Both arms of a toy robot rise when one slider on the front of the gearbox falls. Datum: the crank axis, x = z = 0; y = 0 is the body's seam, front toward −y.

- Cam: an acetal eccentric 16 mm across, 5.5 mm off the axis, from y = −8.9 to −11. It starts at the top.
- Guides: 4.4 mm posts at x = 0, z = −18.5 and +21.
- Room over the gearbox: y = −8.7 to −11.1, with another slider in front. The gearbox is 28 mm wide, and at its sides the way back is free as far as y = −3.4, where a screw lug stands on each side at z = +20.5, but for a 5 mm lamp on each side at x = ±21.5, z = +8, which reaches forward to y = −10.1.
- Arm levers: acetal pins, 3.45 mm across, 12 mm inboard of shoulder axes at x = ±36, z = 35.4. They swing from 10° above level to 48° below, and are straight from y = −3.3 to −6.

An arm that is forced clicks free at 45 mN·m. 13 strokes a minute, greased; 200,000 a year.

The eccentric gives 11 mm of stroke, and the slider has to turn that into two equal pin movements 10 mm wider than the gearbox on each side. I make it one PA6 moulding, which runs well on the acetal cam and pins.

The main plate is 2 mm thick in its 2.4 mm room. A cross slot 16.25 mm wide takes the eccentric, with a 3.4 mm rim round it, 3.1 mm at the ends, and two slots 4.6 mm wide run on the posts. The lower one is open at the end, so the tail is a fork; its closed end leaves 2.4 mm of the rim.

At the top a crossbar passes over the gearbox. Its ends turn back along the gearbox's sides as 2.6 mm cheeks, then outward as flat eyes, 1.8 mm thick, in the pins' plane. Their slots are 3.6 mm wide and cover x = 24 to 28, the whole sideways travel of the pins. As they fall, cheeks and eyes pass 0.3 mm in front of the screw lugs, and only 0.1 mm when the plate lies back against the gearbox: the first mouldings must show that they don't catch.

At release, a lever 48° down loads its eye with 45/(12 cos 48°) = 5.6 N, about 7 MPa in the rails beside its slot.

CAD program (CadQuery, mm):

```python
"""Arm slider, at the top of its stroke. Here z = 0 is the floor, 77 mm below the crank axis."""

import math
import cadquery as cq

PIN_D = 3.4
SHOULDER_X = 36
SHOULDER_Z = 112.4
ARM_LEVER = 12
ARM_LEVER_ANGLE = 10
CRANK_Z = 77
CASE_R = 14
ECCENTRIC, ECCENTRIC_D = 5.5, 16  # for the arms
SLIDER_T = 2
ARM_SLIDER_Y = -8.9
CROSSBAR_Y = -3.7
GUIDE_Z = (58.5, 98)
GUIDE_D = 4.4
TAIL_W = 16
YOKE_RIM = 3.5
BAR_H = 7.6
CHEEK_T = 2.6


def polar(radius, angle):
    return radius * math.cos(math.radians(angle)), radius * math.sin(math.radians(angle))


ARM_PIN = polar(ARM_LEVER, 180 - ARM_LEVER_ANGLE)
ARM_SWING = ARM_LEVER_ANGLE - math.degrees(math.asin((ARM_PIN[1] - 2 * ECCENTRIC) / ARM_LEVER))


def block(x0, x1, y0, y1, z0, z1, r=0):
    """A plate from y0 forward to y1, with its corners in x and z rounded by r."""
    plate = (
        cq.Workplane("XZ", origin=((x0 + x1) / 2, y0, (z0 + z1) / 2))
        .rect(x1 - x0, z1 - z0)
        .extrude(y0 - y1)
    )
    return plate.edges("|Y").fillet(r) if r else plate


def slot(a, b, width, y0, y1):
    """A round-ended bar from a to b, level or upright."""
    r = width / 2
    return block(a[0] - r, b[0] + r, y0, y1, a[1] - r, b[1] + r, r - 0.05)


back, front, yoke, bar = ARM_SLIDER_Y, ARM_SLIDER_Y - SLIDER_T, CRANK_Z + ECCENTRIC, SHOULDER_Z + ARM_PIN[1]

# the travel of the lever's pin along the slider
near = SHOULDER_X - ARM_LEVER
far = SHOULDER_X - polar(ARM_LEVER, ARM_LEVER_ANGLE - ARM_SWING)[0]

slider = (
    slot((-ECCENTRIC, yoke), (ECCENTRIC, yoke), ECCENTRIC_D + 2 * YOKE_RIM, back, front)
    .union(block(-8, 8, back, front, yoke, bar))
    .union(block(-CASE_R - 1, CASE_R + 1, back, front, bar - 8, bar + 3.2))
    .union(block(-TAIL_W / 2, TAIL_W / 2, back, front, GUIDE_Z[0] - 1.5, yoke, 1.5))
)

# the ends straddle the case and reach back to the arms
cheek = (
    cq.Workplane("XZ", origin=(CASE_R + 0.3 + CHEEK_T / 2, front, bar - 2.4))
    .rect(CHEEK_T, 11.2)
    .workplane(offset=front - CROSSBAR_Y)
    .center(0.2, 0)
    .rect(CHEEK_T, 11)
    .loft(ruled=True)
)
end = (
    cheek
    .union(block(CASE_R + 0.7, far + 3.4, CROSSBAR_Y, CROSSBAR_Y - 1.8, bar - BAR_H / 2, bar + BAR_H / 2, 2.6))
    .cut(slot((near - 0.2, bar), (far + 0.2, bar), PIN_D + 0.2, 0, -8))
)
slider = slider.union(end).union(end.mirror("YZ"))

slider = slider.cut(slot((-ECCENTRIC - 0.3, yoke), (ECCENTRIC + 0.3, yoke), ECCENTRIC_D + 0.25, 0, -15))
for z, reach in zip(GUIDE_Z, (5, 0)):
    slider = slider.cut(slot((0, z - 0.2 - reach), (0, z + 2 * ECCENTRIC + 0.2), GUIDE_D + 0.2, 0, -15))

result = slider
```
